- Protects the controller board on a show robot's back, and is the first hard part behind the foam when the robot falls backward.
- Datum: the board's centre, on its rear face. The board is 100 × 64 mm.
- Plugs and leads need 25 mm of free depth behind it, and the board needs cooling air.
- Two frame walls flank the board, inner faces 54 mm to either side. Their edges end 27 mm behind the datum. Each offers two M2 clearance holes, 18.5 mm behind and 22 mm above and below.
- Two foam pads, 20 × 50 mm, stick on the back over the wall edges, from 36 to 56 mm either side of the middle and centred 4 mm below the datum. Together they pass on 0.7 kN.
- Leads to the legs and waist, four on one side and five on the other, hang down 16 mm from the middle. One arm lead a side leaves at the top, 42 mm out. All need strain relief with 2.5 mm cable ties.
- Yearly need: one.

A plain U between the walls does the job: 108 mm wide, 64 mm high, with 13 mm flanges tapped M2. It is open above and below for leads and air. Laser-cut and bent 2 mm 5052 holds the threads, and the back lies level with the wall edges, so each pad lies over the wall with 2 mm of its width and over the cover with the other 18 mm.

If the four screws took the whole blow, each would see 175 N, or 83 MPa in shear over a 2.1 mm² stress area.

Seven slots of 68 × 4 mm vent the back. They end 34 mm from the middle, 2 mm short of the pads. A tab 48 mm wide extends 12 mm below the U, with paired slots for the ties of the leads that hang down. Two more pairs near the top hold the arm leads, so no pull reaches a plug.

The part in build123d (millimetres):

```python
"""Backpack cover. Screwed between the side plates, clear of the board; open above and below for air and leads.
Drawn at its place in the robot: the board's centre, on its rear face, is at (0, 33.6, 426)."""

from build123d import *

X, Y, Z = Vector(1, 0, 0), Vector(0, 1, 0), Vector(0, 0, 1)  # the robot's left, back and up
THICK = 2
M2 = 2
BOARD_POST = 6
TIE_T = 1
TIE_LOOP = 5
TIE_SLOT = (2, 3.5)
BUNDLE_X = 16
BUNDLE_TAB_W = 48
WALL = 54
BACK = 28
FRAME_FLANGE = 13
FRAME_SCREW = 8.5
PACK_Z = 426
BOARD_H = 64
BOARD_T = 1.6
BOARD_Y = BACK - THICK + BOARD_POST
SIDES = (("right", -1), ("left", 1))
PACK_Y = BOARD_Y + BOARD_T + 25  # the inside of the cover
PACK_BACK, PACK_LOW, PACK_TOP = PACK_Y + THICK, PACK_Z - BOARD_H / 2, PACK_Z + BOARD_H / 2
PACK_SCREWS = [(PACK_BACK - FRAME_SCREW, PACK_Z + z) for z in (-22, 22)]
PACK_TAB, BUNDLE_TIE, ARM_TIE = 12, PACK_LOW - 7, (42, PACK_TOP - 5)  # ties on the cover: the legs' on the tab under it, an arm's at its top
LOW = (Align.CENTER, Align.MIN)


def plane(origin, x, y):
    return Plane(Vector(origin), x_dir=x, z_dir=x.cross(y))


def u_section(on, width, height, t, r=None):
    """A U of sheet, width over its legs: the outside of its base lies on the x axis of the plane."""
    r = r or t
    with BuildSketch(on) as section:
        RectangleRounded(width, 2 * height, r + t, align=LOW)
        with Locations((0, t)):
            RectangleRounded(width - 2 * t, 2 * height, r, align=LOW, mode=Mode.SUBTRACT)
        Rectangle(width, height, align=LOW, mode=Mode.INTERSECT)
    return section.sketch


def circles(on, *groups):
    """Circles on a plane, from groups of (diameter, places)."""
    with BuildSketch(on) as sketch:
        for d, places in groups:
            with Locations(*places):
                Circle(d / 2)
    return sketch.sketch


def tie_slots(on, spots):
    """A pair of slots for a cable tie at each spot; the leads run along y."""
    with BuildSketch(on) as sketch:
        with Locations(*spots), GridLocations(TIE_LOOP + TIE_T, 0, 2, 1):
            RectangleRounded(*TIE_SLOT, 0.5)
    return sketch.sketch


back = plane((0, PACK_BACK, 0), X, Z)
with BuildPart() as cover:
    extrude(u_section(plane((0, PACK_BACK, PACK_Z), -X, -Y), 2 * WALL, FRAME_FLANGE, THICK), BOARD_H / 2, both=True)
    with BuildSketch(back), Locations((0, PACK_LOW)):
        RectangleRounded(BUNDLE_TAB_W, 2 * PACK_TAB, 3)
    extrude(amount=THICK)
    with BuildSketch(back), Locations((0, PACK_Z)), GridLocations(0, 7, 1, 7):
        SlotOverall(68, 4)
    extrude(amount=THICK, mode=Mode.SUBTRACT)
    extrude(tie_slots(back, [(s * x, z) for _, s in SIDES for x, z in ((BUNDLE_X, BUNDLE_TIE), ARM_TIE)]), THICK, mode=Mode.SUBTRACT)
    extrude(circles(Plane.YZ, (M2, PACK_SCREWS)), WALL, both=True, mode=Mode.SUBTRACT)

result = cover.part
```
